This block joins a removable rotor arm to the hub of a multirotor. The datum is the block's centre, with x outward.

It stands between two hub plates, 36 mm apart. Each has four 3.4 mm holes at (±19, ±17). The arm ends in a sleeve of 27.95 mm diameter, which slides in 52 mm up to its collar and rises outward at 3 degrees. A lock screw, M5, must reach the sleeve 11 mm outboard of centre; a clamp screw, M4, presses on it 9 mm inboard. At two corners they enter from one side, at two from the other. An electrical socket lies on the inner end, with two M3 screws 35 mm apart, level with the arm.

The rotors lift with 120 N, 466 mm out. Stay within 48 mm across. The aircraft is at its mass limit. We build 100 blocks a year, all alike.

The arm brings 120 N x 0.466 m = 56 N m, and mass is short. I mill the block from 6061-T6 bar, 44 mm wide and 36 mm high, to fill the gap between the plates. The bore is 28 mm, at 3 degrees, and both ends are cut square to it so that the sleeve's collar seats flat.

Only the bore's ends do much work. A pocket of 32 x 39 mm, 12 mm deep, goes into each face under a hub plate and breaks into the bore. A ring about 10 mm long is left at each end. The rings' centres are 42 mm apart, so each takes 56 / 0.042 = 1.3 kN, or 5 MPa on the sleeve. The pockets save about 50 g a block.

Between the rings run side rails 12 mm high and 8 mm thick, with a 2.5 mm wall above and below, which give both cross screws 8 mm of thread. These holes go through both sides, so one block suits all four corners. The plates' screws enter the solid ends.

The part in build123d (millimetres):

```python
"""Root block."""

from functools import cache
from build123d import *

PITCH = {2: 0.4, 2.5: 0.45, 3: 0.5, 4: 0.7, 5: 0.8}
HUB_GAP = 36
DIHEDRAL = 3
ROOT_L = 52
ROOT_W = 44
ROOT_HOLES = (38, 34)
ROOT_POCKET, ROOT_POCKET_DEPTH = (32, 39), 12  # in each face that a hub plate covers
SLEEVE_D = 28
LOCK_X = 11
KNOB_X = -9
ARM_SOCKET_BOLTS = 35


def corners(x, y):
    return [(i * x / 2, j * y / 2) for i in (-1, 1) for j in (-1, 1)]


def half_section(points):
    """Radius and height of a turned piece."""
    with BuildSketch(Plane.XZ) as section:
        Polygon(*points, align=None)
    return section.sketch


@cache
def tapped(d, depth):
    """A blind tapped hole along -z, drilled three pitches deeper than its thread."""
    core, floor = (d - PITCH[d]) / 2, -depth - 3 * PITCH[d]
    with BuildPart() as hole:
        revolve(half_section([(0, 0), (0, floor - 0.36 * core), (core, floor), (core, -depth), (d / 2, -depth), (d / 2, 0)]), Axis.Z)
    return hole.part


outer, inner = (Plane(Rot(0, -DIHEDRAL, 0) * Pos(s * ROOT_L / 2, 0, 0) * Rot(0, s * 90, 0)) for s in (1, -1))
with BuildPart() as block:
    with BuildSketch():
        RectangleRounded(ROOT_L + 3, ROOT_W, 4)
    extrude(amount=HUB_GAP / 2, both=True)
    with BuildSketch(*[Plane(Rot(turn, 0, 0)).offset(HUB_GAP / 2) for turn in (0, 180)]):
        RectangleRounded(*ROOT_POCKET, 7)
    extrude(amount=-ROOT_POCKET_DEPTH, mode=Mode.SUBTRACT)
    for end in (outer, inner):
        split(bisect_by=end, keep=Keep.BOTTOM)
    with Locations(outer.location):
        Hole(SLEEVE_D / 2)
    with Locations(*[inner.location * Pos(0, s * ARM_SOCKET_BOLTS / 2, 0) for s in (-1, 1)]):
        add(tapped(3, 6), mode=Mode.SUBTRACT)
    for turn in (0, 180):
        with Locations(*[Rot(turn, 0, 0) * Pos(x, y, HUB_GAP / 2) for x, y in corners(*ROOT_HOLES)]):
            add(tapped(3, 6), mode=Mode.SUBTRACT)
    for x, d in ((LOCK_X, 5), (KNOB_X, 4)):
        with Locations(Rot(0, -DIHEDRAL, 0) * Pos(x, 0, 0) * Rot(90, 0, 0)):
            Hole(d / 2)

result = block.part
```
